The rear of a small robot motor needs an end plate that centres the shaft's fixed bearing and carries the brake. The motor housing ends in a flat ring, 62 mm outside and 50 mm inside, with three M3 threads on a 56 mm circle; from that face the winding's end lies 5.5 mm inside and must keep 2.5 mm of air, while the 6901 bearing (12 × 24 × 6 mm) reaches from 1 mm inside to 5 mm behind. The brake's face is 8 mm behind, with a 24 mm pilot 3 mm long that presses on the bearing's outer ring, and its screws pass through to the housing; a 15 mm shoulder of the shaft turns in front of the bearing, and a 4 mm motor lead in an 8 mm bush comes out 19.5 mm off the axis, 30° round from one screw.

Bearing, housing and brake must share one axis, so the plate is turned from 6061, then drilled. A spigot of 49.96 mm, 3 mm long, centres it in the housing and stops 2.5 mm short of the winding.

The bearing's pocket is open to the rear: 24 mm across and 9 mm deep, for 6 mm of bearing and 3 mm of brake pilot. A 2 mm lip in front, with a 20 mm hole, stops the outer ring and clears the shaft's 15 mm shoulder by 2.5 mm. Lip and pilot together hold the bearing both ways without a retaining ring of its own.

The flange is 62 mm across and 8 mm thick, to match the housing and the brake. Its three 3.4 mm holes let the brake's own screws clamp the whole stack. The 8 mm hole for the lead leaves 3.5 mm of wall to the bearing and 1.5 mm to the spigot's edge.

The part in CadQuery (millimetres):

```python
"""Bearing plate 17. The housing's flat ring, from which the brief measures, lies at z = -44.5; the motor is toward +z, the brake toward -z."""

import math
import cadquery as cq

LEAD_IN = 0.5
LEAD_ANGLE = 180
LEAD_HOLE = 8
PLATE_SPIGOT, REDUCER_PILOT, SHAFT_SEAL_T, BEARING_SHOULDER, FIT = 3, 3, 5, 2, 0.04
WINDING_GAP = 2.5
WAVE_SPRING_T = 2
CLEARANCE = {3: 3.4, 4: 4.5, 5: 5.5, 6: 6.6, 8: 9}

adapter_t = 6  # motor housing
seat_d = 63
tie_m, tie_count, tie_pcd, tie_first = 3, 3, 56, 90
plate_t = 8
stator_d = 50  # motor
stator_length = 24
bearing_d, bearing_t = 24, 6


def polar(radius, degrees):
    return radius * math.cos(math.radians(degrees)), radius * math.sin(math.radians(degrees))


# z runs from the face that seats in the casting toward the output
recess = adapter_t - REDUCER_PILOT - 0.5
spring_seat = recess - SHAFT_SEAL_T - BEARING_SHOULDER
bearing_front = spring_seat - WAVE_SPRING_T
stator_front = bearing_front - bearing_t - WINDING_GAP
plate_front = stator_front - stator_length - WINDING_GAP
can_end = plate_front - PLATE_SPIGOT
brake_front = can_end - plate_t
can_d = seat_d - 1
lead_radius = stator_d / 2 - 5.5

# Outside and inside, each from the motor's side to the brake's. The brake's pilot holds the fixed bearing against the shoulder.
rim, spigot, bearing, top, c = can_d / 2, (stator_d - FIT) / 2, bearing_d / 2, plate_front, LEAD_IN
outside = [(spigot - c, top), (spigot, top - c), (spigot, can_end), (rim, can_end), (rim, brake_front)]
inside = [(bearing - 2, top), (bearing - 2, top - BEARING_SHOULDER), (bearing, top - BEARING_SHOULDER), (bearing, brake_front + c), (bearing + c, brake_front)]

result = (
    cq.Workplane("XZ")
    .polyline(outside + inside[::-1])
    .close()
    .revolve(360, (0, 0), (0, 1))
    .copyWorkplane(cq.Workplane("XY", origin=(0, 0, can_end)))
    .polarArray(tie_pcd / 2, tie_first, 360, tie_count)
    .circle(CLEARANCE[tie_m] / 2)
    .cutBlind(-plate_t)
    .copyWorkplane(cq.Workplane("XY", origin=(0, 0, plate_front)))
    .pushPoints([polar(lead_radius, -LEAD_ANGLE)])
    .circle(LEAD_HOLE / 2)
    .cutBlind(-(plate_t + PLATE_SPIGOT))
)
```
